A robot picks up a sensor node by a post on its lid. Design that post; three a year.
- Foot: a steel collar with a socket 10.1 across and 6 deep. The socket's floor is z = 0, 16 above the node's lid.
- Robot: the post enters a 10.6 throat and stops against a face 79 above the robot's base. At least 50 mm must then stay free between base and lid.
- Latch: a 2 mm plate with its middle 59 above the robot's base. It slides sideways; its keyhole is 11 wide at one end and 7.8 at the other. The post must not wedge in the narrow end.
- Pull: 200 N.
- A lamp, 3.8 across and 5 long, shines from the tip; its leads go down to the node.
- Pools and sea water.

The latch needs a groove and the lamp needs a bore, so the post is a thick-walled stainless 316 tube, 10 outside and 4 inside, with both ends turned. Its foot is TIG welded into the collar.

It is 123 long. With the tip at its stop, 16 + 123 - 79 = 60 mm stays free under the robot.

The groove is 4 wide and starts 18 below the tip. At the stop it then lies from 57 to 61 above the robot's base, and the 2 mm plate, at 58 to 60, has 1 mm to spare on each side. Its root of 7.4 enters the keyhole's 7.8 end.

The tip tapers over 1 mm to 8.6. That is wider than the shut keyhole, and too blunt to wedge in it.

At the groove the wall is 1.7, with a section of 30.4 mm², so 200 N gives 6.6 MPa. The lamp sits in the 4 mm bore, which also carries its leads. The bore opens into the node, so the lamp is set in epoxy that fills the gap round it, and the foot's weld runs all round: both keep the water out.

The model, in build123d:

```python
"""Docking rod. z = 0 is its foot, on the floor of the collar's socket."""

from build123d import *

LEAD = 0.5  # lead-in chamfer
ROD_D, ROD_L, ROD_BORE, ROD_STUB = 10, 153, 4, 14  # ROD_L runs from the tip to the end of the collar's stub, 14 below the top of the node's lid
ROD_TIP, ROD_TAPER = 8.6, 1  # too wide and too blunt to wedge in the shut keyhole
ROD_GROOVE_D, ROD_GROOVE_W, ROD_GROOVE_AT = 7.4, 4, 18
BEACON_L = 22
BEACON_SOCKET = 6


def half_section(points):
    """A turned piece's outline from (radius, z) corners."""
    with BuildSketch(Plane.XZ) as sketch:
        Polygon(*points, align=None)
    return sketch.sketch


def groove(outer, root, middle, width):
    return half_section([(root / 2, middle - width / 2), (outer / 2 + 1, middle - width / 2), (outer / 2 + 1, middle + width / 2), (root / 2, middle + width / 2)])


ROD_SEAT = BEACON_L - BEACON_SOCKET
ROD_TOP = ROD_L - ROD_STUB - ROD_SEAT
ROD_GROOVE_Z = ROD_TOP - ROD_GROOVE_AT

with BuildPart() as rod:
    revolve(half_section([(ROD_BORE / 2, 0), (ROD_D / 2 - LEAD, 0), (ROD_D / 2, LEAD), (ROD_D / 2, ROD_TOP - ROD_TAPER), (ROD_TIP / 2, ROD_TOP), (ROD_BORE / 2, ROD_TOP)]), Axis.Z)
    revolve(groove(ROD_D, ROD_GROOVE_D, ROD_GROOVE_Z - ROD_GROOVE_W / 2, ROD_GROOVE_W), Axis.Z, mode=Mode.SUBTRACT)

result = rod.part
```
